This cover closes a 26 g toy quadcopter that must survive 1.5 m drops; make 200,000 a year. Heights are from the ground, positions from the body's centre, nose toward −y. It meets the lower shell at 18.6 mm, on four 5.3 mm radius lobes at (±18.4, ±18.4) joined by hollow flanks 32.4 mm apart. In each lobe an arm, 5.8 mm wide with its top at 21.7, swings 120° anticlockwise. Its bore, about 3.4 mm wide and open up to 22.9, needs a pivot from 20.4 upward, into which a 1.4 mm tapping screw rises to 23.7. Across the joint lie a 5 mm lamp at the nose, a socket 4.25 mm wide up to 20.9 at −x, and just above it, at the tail, a switch neck, 2 × 1.8 mm, sliding 1.5 mm; it joins the switch cap's two plates, 7 mm long, 5 mm high and 1.7 mm apart, which ride on the inner and outer faces of the cover's wall. Foam on a sensor at (−7, −2) needs backing at 24.7; blades cross the lobes at 29.2.

The cover has to be light and carry four pivots, so it is a 1 mm ABS shell, open at the bottom. The top is a pillow about 29 mm high at the middle that falls toward the lobes, which keeps it clear of the blades.

A boss hangs in each lobe. Its shoulder stops at 23.0, giving the arm 0.1 mm of end play, and a spigot of about 3.3 mm runs down to 20.4 as the upper part of the pivot. A 1.1 mm pilot takes 3.3 mm of the screw, its point included.

The arm slots reach 21.85, so the arms pass with 0.15 mm to spare. Slots, lamp bore, switch notch and socket notch are all open at the joint, so the core forms them and the mould needs no slides. A rib behind the lamp's flange holds it in its bezel. At the tail the wall is flat on both sides and about 1.55 mm thick, which leaves the switch cap's plates 1.7 − 1.55 = 0.15 mm of play. The flat is 9 mm long, for plates that take up 7 + 1.5 = 8.5 mm with their travel, and runs from the joint to 22.8, past their top at 22.1. A tube 4.8 mm wide at its end comes down to 24.7 to carry the foam.

CAD program (build123d, mm):

```python
"""Upper shell."""

import math
from functools import cache
from build123d import *

HINGE_XY = 18.4
FOLD = 120
CORNERS = {"front left": 225, "front right": 315, "rear right": 45, "rear left": 135}  # bearing of each open arm
WALL = 1
DRAFT = 1
RIB_DRAFT = 0.6
SHUT_OFF = 3  # the taper of faces on which the mould's steel shuts on steel
LEAD_IN = 0.3
SEAM_Z = 18.6
SEAM_BREAK = 0.12
ROOM_PAST = 5  # how far a shell's room is carried past the seam
LOBE_R = 5.3
WAIST = 32.4
FLANK_R = (HINGE_XY**2 + (HINGE_XY - WAIST / 2) ** 2 - LOBE_R**2) / (2 * (LOBE_R + HINGE_XY - WAIST / 2))  # tangent to two lobes
FLANK_CENTRE = WAIST / 2 + FLANK_R
RIM_Z = 23.3
RIM_ROUND = 0.5
CROWN_Z = 29.8
FLANK_FALL = 5.3  # width over which the top falls to the rim at the flanks
NOSE_FALL = 6.4  # at nose and tail
LOBE_FALL = 6.4  # at the lobes' tips
CROWN_REACH = 31.8  # along the diagonals
PANEL_DROP = 0.6
CREASE_X = 7.6
CREASE_Y = 1
CREASE_BEND = 8
CREASE_SPLAY = 0.6
CREASE_WIDTH = 1.4
FLOOR_Z = 13.5
FLOOR_TOP = 14.5
FLOOR_ROUND = 0.4
SLOT_TOP = 21.85
POCKET_WALL = (3.7, 13)  # from and to, along the folded arm
BELLY_Z = 6.8
BELLY_TOP = (33.4, 33)
BELLY_BOTTOM = (22.6, 29.6)
BELLY_ROOM_TOP = (32, 31.4)
BELLY_ROOM_BOTTOM = (21.6, 28)
BELLY_CORNER = 2
BELLY_ROUND = 1.3
BELLY_BLEND = 2  # into the floor
BEZEL_D = 7.2
BEZEL_PROUD = 0.75
LAMP_BORE = 5.2
POST_D = 3.4
POST_TOP = 20.4  # where the lower shell's post meets the upper shell's boss
SLEEVE_TOP = 22.9
SHOULDER_D = 4.8
PILOT_TOP = 24.5
RUNNING_PLAY = 0.2
END_PLAY = 0.1  # between the thrust faces it leaves a rotor's axis one degree of tilt
SCREW_PILOT = 1.1
ARM_WIDTH = 5.8
ARM_HALF_DEPTH = 3.1
ARM_ROUND = 0.4
BAY_RIB = 1.1
BOARD = (22, 24, 0.8)
BOARD_Z = 20.9
BAROMETER_AT = (-7, -2)
FOAM = (5, 5, 3)
FOAM_TUBE_D = 4.9  # in the upper shell
LED_FLANGE = (5.8, 0.8)
LED_LENGTH = 4.5
LED_Y = -(WAIST / 2 - WALL) + 0.15  # the front of its flange
LED_RIB = (4, 19.4)  # width and foot of the rib behind the flange
CHARGE_SOCKET = (4.25, 5.5, 3.5)  # Molex PicoBlade 53048, two poles
SWITCH_TRAVEL = 1.5
SWITCH_MARGIN = 0.4  # at each end of the neck's slot
RAIL = (9, 1.5, 6.4)  # length, thickness and height of the straight stretch of the tail's wall
SLIDER_NECK = (2, 1.8)  # width and height
FIT_PLAY = 0.15
ARM_BOTTOM = SEAM_Z - ARM_HALF_DEPTH
POST_TIP_D = POST_D - 2 * math.tan(math.radians(RIB_DRAFT)) * (POST_TOP - ARM_BOTTOM)
BOARD_TOP = BOARD_Z + BOARD[2]
FOAM_TOP = BOARD_TOP + FOAM[2]
RAIL_Y = WAIST / 2 - WALL  # its inner face
SLIDER_Z = SEAM_Z + (SLIDER_NECK[1] + RUNNING_PLAY) / 2
LEAN = math.tan(math.radians(DRAFT))
RIB_LEAN = math.tan(math.radians(RIB_DRAFT))
SHUT_LEAN = math.tan(math.radians(SHUT_OFF))
STANDING = (Align.CENTER, Align.CENTER, Align.MIN)
HINGES = {name: Rot(0, 0, bearing) * Pos(HINGE_XY * math.sqrt(2), 0, 0) for name, bearing in CORNERS.items()}


def level(z):
    return Plane.XY.offset(z)


def turned(profile, rounds=()):
    """A solid of revolution about z from (radius, z) corners; rounds lists (corner's index, radius)."""
    with BuildPart() as solid:
        with BuildSketch(Plane.XZ) as section:
            with BuildLine():
                Polyline(*profile, close=True)
            make_face()
            for index, radius in rounds:
                fillet(section.vertices().sort_by_distance(profile[index])[0], radius)
        revolve(axis=Axis.Z)
    return solid.part


def pin(d, z0, z1, lead=0.0, draft=RIB_DRAFT):
    """A round post of diameter d at z0 that narrows toward z1, where it may end in a lead-in."""
    way, r = math.copysign(1, z1 - z0), d / 2 - abs(z1 - z0) * math.tan(math.radians(draft))
    tip = [(r, z1 - way * lead), (r - lead, z1)] if lead else [(r, z1)]
    return turned([(0, z0), (d / 2, z0), *tip, (0, z1)])


def mouth(d, z, way, lead=LEAD_IN):
    """The lead-in of a hole of diameter d that starts at z and runs up (1) or down (-1)."""
    return turned([(0, z - way * lead), (d / 2 + 2 * lead, z - way * lead), (d / 2 - lead / 2, z + way * 1.5 * lead), (0, z + way * 1.5 * lead)])


def block(x0, x1, y0, y1, z0, z1, draft=RIB_DRAFT):
    """A rib or a pocket that has these sizes at z0 and narrows toward z1."""
    with BuildPart() as solid:
        with BuildSketch(level(z0)):
            with Locations(((x0 + x1) / 2, (y0 + y1) / 2)):
                Rectangle(abs(x1 - x0), abs(y1 - y0))
        with BuildSketch(level(z1)):
            less = 2 * abs(z1 - z0) * math.tan(math.radians(draft))
            with Locations(((x0 + x1) / 2, (y0 + y1) / 2)):
                Rectangle(abs(x1 - x0) - less, abs(y1 - y0) - less)
        loft(ruled=True)
    return solid.part


def body_plan(inset, z):
    """Four round lobes joined by four hollow flanks."""
    toward_flank = Vector(-HINGE_XY, FLANK_CENTRE - HINGE_XY).normalized()
    meet = Vector(HINGE_XY, HINGE_XY) + toward_flank * (LOBE_R - inset)
    tip = HINGE_XY + (LOBE_R - inset) / math.sqrt(2)
    with BuildSketch(level(z)) as plan:
        with BuildLine():
            for quarter in range(4):
                for arc in ([(meet.Y, meet.X), (tip, tip), (meet.X, meet.Y)], [(meet.X, meet.Y), (0, WAIST / 2 - inset), (-meet.X, meet.Y)]):
                    ThreePointArc(*(Vector(p).rotate(Axis.Z, 90 * quarter) for p in arc))
        make_face()
    return plan.sketch


def body_prism(end_z, inset=0.0):
    """The body's wall from the seam to end_z, drafted. The outside has a broken edge at the seam; a room runs on past it."""
    way = math.copysign(1, end_z - SEAM_Z)
    start = [(inset - LEAN * ROOM_PAST, SEAM_Z - way * ROOM_PAST)] if inset else [(SEAM_BREAK, SEAM_Z), (0, SEAM_Z + way * SEAM_BREAK)]
    with BuildPart() as prism:
        loft([body_plan(*row) for row in [*start, (inset + LEAN * abs(end_z - SEAM_Z), end_z)]], ruled=True)
    return prism.part


def crease_x(y):
    return CREASE_X + math.hypot(CREASE_BEND, CREASE_SPLAY * (y - CREASE_Y)) - CREASE_BEND


def pillow(x, y):
    """Nought along the rim, and rising smoothly inward."""
    flanks = [(math.hypot(x - side * FLANK_CENTRE, y) - FLANK_R) / FLANK_FALL for side in (-1, 1)]
    ends = [(math.hypot(x, y - side * FLANK_CENTRE) - FLANK_R) / NOSE_FALL for side in (-1, 1)]
    return math.prod(map(math.tanh, [*flanks, *ends, (CROWN_REACH - math.hypot(x, y)) / LOBE_FALL]))


def top_z(x, y, crease_width):
    """The height of the top: a pillow whose middle panel lies lower, between two curved creases."""
    rise = pillow(x, y) / pillow(0, 0)
    across = min(max(0.5 - (abs(x) - crease_x(y)) / crease_width, 0), 1)
    return RIM_Z + (CROWN_Z - RIM_Z) * rise - PANEL_DROP * (1 + rise) / 2 * across**2 * (3 - 2 * across)


@cache
def above_top(depth):
    """All that lies above the top, or above a surface so far under it. The sections' points crowd along the creases."""
    shares = [0.2, 0.39, 0.56, 0.69, 0.78, 0.84, 0.88, 0.92, 0.96, 1, 1.04, 1.08, 1.12, 1.16, 1.22, 1.3, 1.41, 1.54, 1.7, 1.88, 2.07, 2.26, 2.45]
    width, step, rows = CREASE_WIDTH + 2 * depth, 0.01, []
    for k in range(-17, 18):
        y, row = 1.5 * k, []
        for share in [*(-s for s in shares[::-1]), 0, *shares]:
            x = share * crease_x(y)
            z = top_z(x, y, width)
            down = Vector(top_z(x + step, y, width) - top_z(x - step, y, width), top_z(x, y + step, width) - top_z(x, y - step, width), -2 * step)
            row.append(Vector(x, y, z) + down.normalized() * depth)
        rows.append(row)
    with BuildPart() as above:
        extrude(Face.make_surface_from_array_of_points(rows, tol=0.01, min_deg=3), amount=30, dir=(0, 0, 1))
    return above.part


@cache
def canopy(inset=0.0):
    """The upper body as one solid, or the room inside it."""
    with BuildPart() as body:
        add(body_prism(CROWN_Z + 1, inset))
        add(above_top(inset), mode=Mode.SUBTRACT)
        if not inset:
            fillet(body.faces().sort_by(SortBy.AREA).filter_by(GeomType.BSPLINE)[-1].edges(), RIM_ROUND)
    return body.part


@cache
def hull(inset=0.0):
    """The lower body with its belly as one solid, or the room inside it. The hollow flanks run on down into the belly."""
    share = inset / WALL
    floor = FLOOR_Z + (FLOOR_TOP - FLOOR_Z) * share
    with BuildPart() as underside:
        for z, outside, inside in ((BELLY_Z + inset, BELLY_BOTTOM, BELLY_ROOM_BOTTOM), (floor, BELLY_TOP, BELLY_ROOM_TOP)):
            with BuildSketch(level(z)):
                Rectangle(*(size + (room - size) * share for size, room in zip(outside, inside)))
        loft(ruled=True)
        fillet(underside.edges().group_by(Axis.Z)[1], BELLY_CORNER - inset)
        fillet(underside.edges().group_by(Axis.Z)[0], BELLY_ROUND - inset)
        with Locations((0, 0, floor)):
            Box(3 * WAIST, 3 * WAIST, CROWN_Z, align=STANDING)
        if not inset:
            fillet([edge for edge in underside.edges().filter_by_position(Axis.Z, floor - 0.01, floor + 0.01) if edge.center().length < WAIST], BELLY_BLEND)
    with BuildPart() as body:
        add(body_prism(BELLY_Z - 1, inset))
        add(underside.part, mode=Mode.INTERSECT)
        if not inset:
            walls = [face for face in body.faces() if face.bounding_box().min.Z < floor + 0.1 < face.bounding_box().max.Z]
            fillet([edge for face in walls for edge in face.edges() if edge.bounding_box().max.Z < floor + 0.1], FLOOR_ROUND)
    return body.part


def arm_slot(end_z, reach=14):
    """What one arm sweeps through, from the seam to end_z. Its two ends are the arm's stops, and meet the beam near its top and bottom edges."""
    way, half = math.copysign(1, end_z - SEAM_Z), ARM_WIDTH / 2 + (SHUT_LEAN - LEAN) * (ARM_HALF_DEPTH - ARM_ROUND)
    with BuildPart() as slot:
        for z in (SEAM_Z - way, end_z):
            side = half - SHUT_LEAN * way * (z - SEAM_Z)
            with BuildSketch(level(z)):
                back, far = Vector(-side / math.tan(math.radians(FOLD / 2)), -side), Vector(reach, side).rotate(Axis.Z, FOLD)
                Polygon(back, (reach / 2, -side), (reach / 2, far.Y), far, align=None)
        loft(ruled=True)
    return slot.part


def pocket_wall(end_z):
    """The back of the pocket in which a folded arm lies, with stock on the side that the slot trims."""
    return Rot(0, 0, FOLD) * block(*POCKET_WALL, ARM_WIDTH / 2 - 0.3, ARM_WIDTH / 2 + WALL + 0.18, end_z, SEAM_Z)


def along_nose(y):
    return Plane(origin=(0, y, SEAM_Z), x_dir=(1, 0, 0), z_dir=(0, -1, 0))


def bezel(way):
    """The half of the ring round the lamp that lies above (1) or below (-1) the seam."""
    with BuildPart() as ring:
        with BuildSketch(along_nose(-WAIST / 2 + 0.1)):
            Circle(BEZEL_D / 2)
        extrude(amount=BEZEL_PROUD + 0.1)
        chamfer(ring.edges().group_by(Axis.Y)[0], LEAD_IN)
        split(bisect_by=level(SEAM_Z), keep=Keep.TOP if way > 0 else Keep.BOTTOM)
    return ring.part


def lamp_bore():
    with BuildPart() as bore:
        with BuildSketch(along_nose(LED_Y)):
            Circle(LAMP_BORE / 2)
        extrude(amount=LED_LENGTH)
    return bore.part


def switch_notch():
    half = (SLIDER_NECK[0] + SWITCH_TRAVEL) / 2 + SWITCH_MARGIN + 3 * SHUT_LEAN
    return block(-half, half, WAIST / 2 - 2, WAIST / 2 + 2, SEAM_Z - 1, SEAM_Z + SLIDER_NECK[1] + RUNNING_PLAY, SHUT_OFF)


def switch_rail(way):
    """Makes the tail's wall flat on both sides, above (1) or below (-1) the seam, for the switch cap to ride on."""
    length, thick, high = RAIL
    with BuildPart() as inner:
        add(block(-length / 2, length / 2, RAIL_Y - 0.12, RAIL_Y + WALL, SEAM_Z + way * high, SEAM_Z))
        add((canopy if way > 0 else hull)(WALL / 2), mode=Mode.INTERSECT)
    with BuildPart() as rail:
        add(block(-length / 2, length / 2, RAIL_Y + 0.75, RAIL_Y + thick, SEAM_Z, SLIDER_Z + way * high / 2, DRAFT))
        add(inner.part)
    return rail.part


def charge_notch(way):
    """The part of the charge socket's opening that lies above (1) or below (-1) the seam."""
    end = BOARD_Z + FIT_PLAY if way > 0 else BOARD_Z - CHARGE_SOCKET[2] - FIT_PLAY
    half = CHARGE_SOCKET[0] / 2 + FIT_PLAY + SHUT_LEAN * (abs(end - SEAM_Z) + 1)
    return block(-WAIST / 2 - 2, -WAIST / 2 + 2, -half, half, SEAM_Z - way, end, SHUT_OFF)


flange_back = LED_Y + LED_FLANGE[1] + FIT_PLAY
with BuildPart() as walls:
    for hinge in HINGES.values():
        add(hinge * pocket_wall(CROWN_Z))
    add(canopy(WALL / 2), mode=Mode.INTERSECT)
with BuildPart() as lamp_rib:
    add(block(-LED_RIB[0] / 2, LED_RIB[0] / 2, flange_back - 0.1, flange_back + BAY_RIB, CROWN_Z, LED_RIB[1]))
    chamfer(lamp_rib.edges().group_by(Axis.Z)[0].sort_by(Axis.Y)[0], LEAD_IN)
with BuildPart() as bosses:
    for hinge in HINGES.values():
        add(hinge * pin(SHOULDER_D + 0.15, CROWN_Z, SLEEVE_TOP + END_PLAY))
        add(hinge * pin(POST_TIP_D + 2 * RIB_LEAN * (SLEEVE_TOP - POST_TOP), SLEEVE_TOP + END_PLAY, POST_TOP, LEAD_IN))
    add(lamp_rib.part)
    add(Pos(*BAROMETER_AT) * pin(FOAM_TUBE_D, CROWN_Z, FOAM_TOP))  # carries the barometer's foam
    add(Pos(*BAROMETER_AT) * pin(FOAM_TUBE_D - 2 * WALL, FOAM_TOP, CROWN_Z), mode=Mode.SUBTRACT)
    add(above_top(WALL / 2), mode=Mode.SUBTRACT)
with BuildPart() as shell:
    add(canopy())
    add(bezel(1))
    add(canopy(WALL), mode=Mode.SUBTRACT)
    add(walls.part)
    add(switch_rail(1))
    add([hinge * arm_slot(SLOT_TOP) for hinge in HINGES.values()], mode=Mode.SUBTRACT)
    add(lamp_bore(), mode=Mode.SUBTRACT)
    add([switch_notch(), charge_notch(1)], mode=Mode.SUBTRACT)
    add(bosses.part)
    add([hinge * pin(SCREW_PILOT + 0.04, POST_TOP, PILOT_TOP) for hinge in HINGES.values()], mode=Mode.SUBTRACT)
    add([hinge * mouth(SCREW_PILOT, POST_TOP, 1, LEAD_IN / 2) for hinge in HINGES.values()], mode=Mode.SUBTRACT)

result = shell.part
```
